The electrical cabinet of our honing machine stands on a rectangular plinth. Its two short end members exist; please design the long member, which is used at the front and at the rear. That makes 50 a year.

Datum: the left end of the cabinet's floor, a 2 mm steel sheet 1,540 mm long and 575 mm deep.

- End members: S235, 60 mm wide, flush with the floor's two ends and as deep as the floor.
- Floor: its underside lies 185 mm above the ground.
- Timbers: two, 75 mm high and 100 mm wide, run from front to back under the plinth, centred at 90 and 1,450 mm.

The equipped cabinet weighs about 450 kg by estimate, and each long member carries half. The floor must not sag, or the tall doors will bind. The cabinet stands indoors.

Between the timbers this member is a beam with a clear span of 1,260 mm, under 450 × 9.81 / 2 = 2.2 kN.

I use rectangular hollow section in S235, 110 mm high and 60 mm wide with a 3 mm wall. It is sawn square to 1,420 mm, which fits between the end members, and welded to the floor. After welding it is painted with the rest of the plinth, as bare S235 rusts even indoors. No other work is needed.

- **Height:** 110 mm fills the space from the timbers at 75 mm to the floor at 185 mm. Standing upright also makes the tube stiff: with the load spread evenly it sags about 0.2 mm (5 × 2,207 × 1,260³ / (384 × 210,000 × 1.52 × 10⁶)).
- **Width:** 60 mm, as the end members have, so one section serves the whole frame. Each end rests on 80 mm of timber with the 48 mm flat between its corner radii, so the pressure is about 1,104 N / (48 × 80 mm²) = 0.29 MPa, which timber bears easily.

CAD program (OpenSCAD, mm):

```openscad
// Plinth side. The origin is the middle of the tube, which lies
// 770 mm from the left end of the floor and 55 mm below its underside.

$fn = 96;

TUBE_WALL = 3;
CABINET_L = 1540;
PLINTH_H = 110;
PLINTH_W = 60;

eps = 0.01;

length = CABINET_L - 2 * PLINTH_W;

module rounded(w, h, radius) {
    offset(r = radius)
        square([w - 2 * radius, h - 2 * radius], center = true);
}

// Rectangular hollow section along x.
module box_tube(w, h, l) {
    rotate([90, 0, 90])
        difference() {
            linear_extrude(height = l, center = true)
                rounded(w, h, 2 * TUBE_WALL);
            linear_extrude(height = l + 2 * eps, center = true)
                rounded(w - 2 * TUBE_WALL, h - 2 * TUBE_WALL, TUBE_WALL);
        }
}

box_tube(PLINTH_W, PLINTH_H, length);
```
